- Hand-cranked input shaft of the hoist in a 1:87 steam shovel kit.
- Datum: middle plane between two frames that close round it; near side negative.
- Bores of 3.2 mm: near frame from -5.2 to -7.6, far frame from 6.4 to 8.8. The outer 1.4 mm of the near bore holds a soft brake bush made for a smooth 1.6 mm shaft.
- Near end: a pinion from -7.8 to -9.8, and a winch head with a socket from there to -11.4. Both have D holes 1.75 mm across, flat 0.575 mm from the axis.
- Far end: a removable crank with a 2.3 mm square socket, its mouth at 11. The house wall's outer face is at 15.
- Loads: 1.05 N mm of torque; 1 N sideways at the crank handle's end, 10.4 mm beyond the mouth.
- A drum flange of 7.3 mm turns 9 mm away.
- 5,000 a year; plastics moulder.

Side load on the crank is the hard case, so the shaft is 3.0 mm thick through the far frame and into the near one, and steps down to 1.6 mm only at -6.2, where the brake bush starts. Two discs, 4.5 mm across and 1 mm thick, lie just inside the frames with 0.1 mm at each side and keep the shaft in place.

The far end is a 2.1 mm square, 4 mm long, ending flush with the wall. The 1 N push gives 10.4 N mm at its root. Across the corners the section modulus is 1.09 mm³, so the stress is about 10 MPa, against 40 for polystyrene.

The piece is parted through its axis. The square stands on its corner, so its faces slope away from the parting and release freely. The near end has a flat for pinion and head. A sliding sleeve forms it, so that no seam runs under the brake; that 5 mm has no draft.

The part in CadQuery (millimetres):

```python
"""Winch shaft."""

import math

import cadquery as cq

PANEL = 1.0
PLAY = 0.2
GAP = PLAY / 2
SHAFT_D, FLAT, LEAD_IN = 1.6, 0.3, 0.2
POCKET_D = 3.2
POCKET_L = 1.4
HALF_W = 15
FRAME_IN = 6.4
FRAME_T = 1.2
FRAME_OUT = FRAME_IN + FRAME_T
GEAR_W = 2
GEAR_Y = FRAME_OUT + PLAY
WINCH_L = 2.6
DISC_D = 4.5
BEARING_L = 1.2
SQUARE = 2.1
CRANK_Y = 11


def turned(d, y0, y1):
    """A round piece along y, of diameter d, from y0 to y1."""
    return cq.Workplane("XZ", origin=(0, y0, 0)).circle(d / 2).extrude(y0 - y1)


def flat(y0, y1):
    """The flat on a shaft, which drives what is cemented on it."""
    return (
        cq.Workplane("XY")
        .box(SHAFT_D, y1 - y0, SHAFT_D, centered=(True, True, False))
        .translate((0, (y0 + y1) / 2, SHAFT_D / 2 - FLAT))
    )


tip, near, far = -GEAR_Y - GEAR_W - WINCH_L + PANEL + PLAY, BEARING_L + GAP - FRAME_IN, FRAME_IN - GAP

crank_square = (
    cq.Workplane("XZ", origin=(0, CRANK_Y, 0))
    .polygon(4, SQUARE * math.sqrt(2))
    .extrude(CRANK_Y - HALF_W)
)

result = (
    turned(SHAFT_D, tip, 0)
    .faces("<Y").edges().chamfer(LEAD_IN)
    .cut(flat(tip, -GEAR_Y))
    .union(turned(POCKET_D - PLAY, POCKET_L - FRAME_OUT, CRANK_Y))
    .union(turned(DISC_D, near, near + PANEL))
    .union(turned(DISC_D, far - PANEL, far))
    .union(crank_square)
)
```
